Each driven wheel of an indoor delivery robot hangs on an arm that swings to follow the floor. This part is the arm's axis, and it also sets the distance between the two plates that carry it.

- Arm: two polymer bushes of 12 mm bore, each 10 mm long, measuring 34.0 mm over their outer flanges.
- Side play of the arm: 0.3 to 0.5 mm.
- Carrying plates: 5 mm steel, one beyond each flange, each with a 6.2 mm hole on the axis. Either must come off without the other.
- Motion: 5.9 degrees each way, all day.
- Load: 1,000 N across the axis in a hard knock. It comes from the wheel, whose middle is 56 mm to one side of the arm's, so the bushes share it unevenly.
- Surroundings: mopped floors, no greasing.
- Number: 2,000 a year.

The length follows from the play: 34.0 + 0.4 = 34.4 mm. The plates clamp hard against the pin's ends while the arm stays free.

The diameter is 11.96 mm, a running fit in the bushes. The bushes' middles are 24 mm apart, so at 1,000 N the one nearer the wheel bears 1,000 × (56 + 12) / 24 = 2,833 N. It sees 2,833 / (12 × 10) = 24 MPa on average, which a bush of acetal, with a yield of about 60 MPa, bears in a knock. The pin bends little, because each load acts about 5 mm from a plate. The plate nearer the wheel takes 1,000 × (56 + 17.2) / 34.4 = 2,128 N, which gives 2,128 × 5.2 / 157 mm³ = 70 MPa at the threaded section, against a yield of at least 190 MPa.

Each end is tapped M6, 10 mm deep, so a screw through either plate holds it alone. A 5 mm hole runs right through and serves as the core for both threads. Around the thread 3 mm of wall remains.

I turn it from stainless steel 303, which cuts freely and keeps a smooth face for dry bushes on a wet floor. Chamfers of 0.5 mm lead it into the bushes.

CAD program (FreeCAD, mm):

```python
"""Pivot pin. It is clamped between the two carrying plates, drilled through, and tapped at both ends."""

import FreeCAD as App
import Part
from FreeCAD import Vector

ARM_W = 32
PIN_D = 12
PIN_PLAY = 0.04
PIN_THREAD = 10
CHAMFER = 0.5
BUSH_FLANGE = 1
END_PLAY = 0.4
UP = Vector(0, 0, 1)
DOWN = Vector(0, 0, -1)

PIN_L = ARM_W + 2 * BUSH_FLANGE + END_PLAY

pin = Part.makeCylinder((PIN_D - PIN_PLAY) / 2, PIN_L)
pin = pin.makeChamfer(CHAMFER, [e for e in pin.Edges if isinstance(e.Curve, Part.Circle)])
pin = pin.cut(Part.makeCylinder(2.5, PIN_L))
for point, axis in ((Vector(0, 0, 0), UP), (Vector(0, 0, PIN_L), DOWN)):
    pin = pin.cut(Part.makeCylinder(3, PIN_THREAD, point, axis))

result = pin.removeSplitter()
Part.show(result)
```
